On a hired-out spraying drone the battery is swapped many times a day by people in a hurry. This piece locates it on top of the body. Positions are in millimetres from the body's centre.

- Pack: up to 77 (x) × 193 (y) × 66 high, 2 kg, lifted out upward. Foam strips 2 thick line all four sides and should be lightly squeezed.
- Two straps, 20 wide, come up through slots in the plate below, 24 long and 4 wide, at (±39.1, ±66), and take the pack's lift and tilt loads.
- M4 screws with 9 mm washers at (±22, ±118).
- The plate has an opening below, from x = −56 to 72 and y = −50 to 50, which the piece must bridge.
- Other units stand at x = −50 and x = 83; leads pass down beside the piece.
- Every gram counts. 150 a year.

The straps hold the pack down, so the tray only has to locate it and bridge the opening. Inside it measures 80.5 × 196.5 mm. That leaves 1.75 mm on each side for 2 mm foam, which is squeezed by 0.25 mm.

A rim 14 mm high and 2 mm thick runs round a 1.5 mm floor. It guides the pack in and stiffens the floor across the 100 mm gap. The rim is cut away for 24 mm at each strap, so the straps run straight up from their slots. These cuts start at y = 54, beyond the opening, and leave the rim whole where it bridges.

Three 46 mm square windows take weight out of the floor. Lugs at both ends carry the four screws outside the pack, where a driver reaches them from above. Nylon powder printing makes rim, lugs and windows in one piece, without a mould that 150 a year wouldn't pay for.

The part in FreeCAD (millimetres):

```python
"""Battery tray."""

import FreeCAD as App
import Part
from FreeCAD import Vector

CLEAR = {3: 3.4, 4: 4.5}
TRAY_POSTS = [(sx * 22, sy * 118) for sx in (1, -1) for sy in (1, -1)]
BATTERY, TRAY_PLAY, TRAY_FLOOR, TRAY_WALL, TRAY_RIM = (77, 193, 66), 1.75, 1.5, 2, 14
STRAP_Y, STRAP_W, STRAP_T = (66, -66), 20, 1.2


def block(x, y, z):
    return Part.makeBox(x[1] - x[0], y[1] - y[0], z[1] - z[0], Vector(x[0], y[0], z[0]))


def rounded_block(width, length, height, radius, y=0):
    box = block((-width / 2, width / 2), (y - length / 2, y + length / 2), (0, height))
    upright = [e for e in box.Edges if abs(e.CenterOfMass.z - height / 2) < 1e-6]
    return box.makeFillet(radius, upright)


STRAP_SLOTS, STRAP_SLOT = [(sx * (BATTERY[0] + STRAP_T) / 2, y) for sx in (1, -1) for y in STRAP_Y], (4, STRAP_W + 4)

w, l = BATTERY[0] / 2 + TRAY_PLAY, BATTERY[1] / 2 + TRAY_PLAY
tray = rounded_block(2 * (w + TRAY_WALL), 2 * (l + TRAY_WALL), TRAY_RIM, 3)
floor = rounded_block(2 * TRAY_POSTS[0][0] + 14, 2 * TRAY_POSTS[0][1] + 14, TRAY_FLOOR, 7)
tray = tray.fuse(floor).removeSplitter()
tray = tray.cut(block((-w, w), (-l, l), (TRAY_FLOOR, TRAY_RIM)))
for x, y in STRAP_SLOTS:
    tray = tray.cut(block((x - 5, x + 5), (y - STRAP_SLOT[1] / 2, y + STRAP_SLOT[1] / 2), (0, TRAY_RIM)))
for y in (-58, 0, 58):
    tray = tray.cut(rounded_block(46, 46, TRAY_FLOOR, 8, y))
for x, y in TRAY_POSTS:
    tray = tray.cut(Part.makeCylinder(CLEAR[4] / 2, TRAY_FLOOR, Vector(x, y, 0)))

result = tray.removeSplitter()
Part.show(result)
```
